This block joins one gas inlet to four upright test posts on a calibration bench. Datum: centre of its underside; sizes in mm.

- Posts at (±91, ±91) on top; inlet in the middle of the front face, axis 12 up
- All five screw in by M14 x 1, threaded to 15 deep. A plain 12.5 tail ends 19 deep and seals on a flat floor with a ring 9 across, pressed with 7 kN
- A filter 5 across reaches 41.5 in from the inlet face
- Open passage ends take G1/8 plugs, ISO 1179-2: head 14 x 4, seat 15
- Feet at (±107.5, ±107.5), 47 across, on M6 screws reaching 11.2 in
- 200 bar gas, 300 proof
- Holds 100 ml of drips when level
- At most 300 x 300 x 40 and 7 kg
- Indoors, oil and water traces
- 500 a year

The 7 kg limit rules out steel, which would weigh about 18 kg at this size. I mill the block from 6061-T6 plate, 265 square and 35 thick, and anodise it.

Three 4 mm galleries form a U, 10 mm above the underside: two from the rear and one from the right. They are 227.5 mm deep, so they are gun-drilled first. Short risers join them to the posts. The thickness gives each post's 19 mm port a 4 mm wall above the gallery. At 300 bar that wall sees about 30 x (36 + 4)/(36 - 4) = 38 N/mm².

The inlet port runs on into a 6 mm chamber, 42 deep from the face. It clears the filter by 0.5 mm at its end and breaks into the cross gallery.

The top is sunk 2 mm inside a 6 mm rim, for about 117 ml, with an island round each post. The blind foot holes lie more than 10 mm from the galleries and their plug ports.

The model, in FreeCAD:

```python
"""Base."""

import FreeCAD as App
import Part
from FreeCAD import Vector

G18 = 9.73
G18_CORE = 8.8
ROOT_D = 14
ROOT_CORE = 13
BORE = 4  # through stems, risers and galleries
BASE_W, BASE_H, CORNER_R = 265, 35, 25
TOP_CHAMFER, BOTTOM_CHAMFER = 2.5, 1.5
RIM_W, TRAY_DEPTH, TRAY_SLOPE_W, ISLAND_D = 6, 2, 4, 28  # drip tray, with an island under each post
POST_PITCH, INLET_Z, PORT_MOUTH_D = 182, 12, 15
PORT_THREAD_DEPTH, PORT_DEPTH = 17.5, 19  # the stem and its ring seat on the flat floor
GALLERY_Z = 10  # leaves a wall of 4 under the floors of the ports
GALLERY_D, GALLERY_OVERRUN = BORE, 4  # gun-drilled past the last crossing
GALLERY_DEPTH = (BASE_W + POST_PITCH) / 2 + GALLERY_OVERRUN
SEAT_D, SEAT_DEPTH, SEAT_SINK_D = 15, 4.5, 9.9  # G1/8 port of a gallery plug, ISO 1179-1
SEAT_THREAD_DEPTH, SEAT_CORE_DEPTH = 16, 18
CHAMBER_D, CHAMBER_DEPTH = 6, 42  # round the filter; it opens into the cross gallery, and its floor keeps the filter in its seat
FOOT_SCREW, FOOT_CORE, FOOT_THREAD_DEPTH, FOOT_CORE_DEPTH = 6, 5, 13, 16

X, Y, Z = Vector(1, 0, 0), Vector(0, 1, 0), Vector(0, 0, 1)
DOWN = Vector(0, 0, -1)
POSTS = [
    App.Placement(Vector(x * POST_PITCH / 2, y * POST_PITCH / 2, BASE_H), App.Rotation())
    for y in (-1, 1) for x in (-1, 1)
]
FRONT_POSTS, REAR_POSTS = POSTS[:2], POSTS[2:]
INLET = App.Placement(Vector(0, -BASE_W / 2, INLET_Z), App.Rotation(X, 90))
PORTS = [*POSTS, INLET]
GALLERIES = [  # a U: two from the rear face, one across from the right
    *[App.Placement(Vector(x * POST_PITCH / 2, BASE_W / 2, GALLERY_Z), App.Rotation(X, -90)) for x in (-1, 1)],
    App.Placement(Vector(BASE_W / 2, -POST_PITCH / 2, GALLERY_Z), App.Rotation(Y, 90)),
]
FEET = [
    App.Placement(Vector(x * (BASE_W / 2 - CORNER_R), y * (BASE_W / 2 - CORNER_R), 0), App.Rotation(X, 180))
    for y in (-1, 1) for x in (-1, 1)
]


def rounded_square(width, radius, z):
    """Wire of a square with round corners, centred on the Z axis."""
    side = width / 2
    centre = side - radius
    line = Part.makeLine(Vector(side, -centre, z), Vector(side, centre, z))
    arc = Part.makeCircle(radius, Vector(centre, centre, z), Z, 0, 90)
    return Part.Wire([e.rotated(Vector(), Z, 90 * i) for i in range(4) for e in (line, arc)])


def placed(shape, places):
    """A copy of the shape at each place."""
    return [shape.transformed(at.toMatrix()) for at in places]


def hole(diameter, depth):
    """Cylinder down from the origin."""
    return Part.makeCylinder(diameter / 2, depth, Vector(), DOWN)


def sink(diameter, depth=0):
    """Countersink of 90 degrees, with its mouth at the depth."""
    return Part.makeCone(diameter / 2, 0, diameter / 2, Vector(0, 0, -depth), DOWN)


def mitred_hole(diameter, depth):
    """Cylinder down from the origin, mitred to meet a bore of its own size along Y at the depth."""
    wedge = Part.Face(Part.makePolygon([
        Vector(-diameter, 0, -depth),
        Vector(-diameter, 2 * depth, depth),
        Vector(-diameter, -2 * depth, depth),
        Vector(-diameter, 0, -depth),
    ])).extrude(Vector(2 * diameter, 0, 0))
    return hole(diameter, depth + diameter).common(wedge)


base = Part.Face(rounded_square(BASE_W, CORNER_R, 0)).extrude(Vector(0, 0, BASE_H))
base = base.makeChamfer(TOP_CHAMFER, [e for e in base.Edges if e.CenterOfMass.z > BASE_H - 0.01])
base = base.makeChamfer(BOTTOM_CHAMFER, [e for e in base.Edges if e.CenterOfMass.z < 0.01])

# drip tray and islands
tray = Part.makeLoft([
    rounded_square(BASE_W - 2 * RIM_W, CORNER_R - RIM_W, BASE_H),
    rounded_square(BASE_W - 2 * (RIM_W + TRAY_SLOPE_W), CORNER_R - RIM_W - TRAY_SLOPE_W, BASE_H - TRAY_DEPTH),
], True, True)
base = base.cut(tray)
island = Part.makeCone(ISLAND_D / 2 + TRAY_SLOPE_W, ISLAND_D / 2, TRAY_DEPTH, Vector(0, 0, -TRAY_DEPTH))
base = base.fuse(placed(island, POSTS)).removeSplitter()

# stem ports, front risers and filter chamber
base = base.cut(placed(hole(ROOT_D, PORT_THREAD_DEPTH), PORTS))
base = base.cut(placed(sink(PORT_MOUTH_D), PORTS))
base = base.cut(placed(hole(ROOT_CORE, PORT_DEPTH), PORTS))
base = base.cut(placed(hole(BORE, BASE_H - GALLERY_Z), FRONT_POSTS))
base = base.cut(placed(hole(CHAMBER_D, CHAMBER_DEPTH), [INLET]))

# galleries and their plug ports
base = base.cut(placed(hole(SEAT_D, SEAT_DEPTH), GALLERIES))
base = base.cut(placed(hole(G18_CORE, SEAT_CORE_DEPTH), GALLERIES))
base = base.cut(placed(hole(GALLERY_D, GALLERY_DEPTH), GALLERIES))
base = base.cut(placed(hole(G18, SEAT_THREAD_DEPTH), GALLERIES))
base = base.cut(placed(sink(SEAT_SINK_D, SEAT_DEPTH), GALLERIES))

# rear risers, each down to its gallery
base = base.cut(placed(mitred_hole(BORE, BASE_H - GALLERY_Z), REAR_POSTS))

base = base.cut(placed(hole(FOOT_SCREW, FOOT_THREAD_DEPTH), FEET))
base = base.cut(placed(hole(FOOT_CORE, FOOT_CORE_DEPTH), FEET))

result = base
Part.show(result)
```
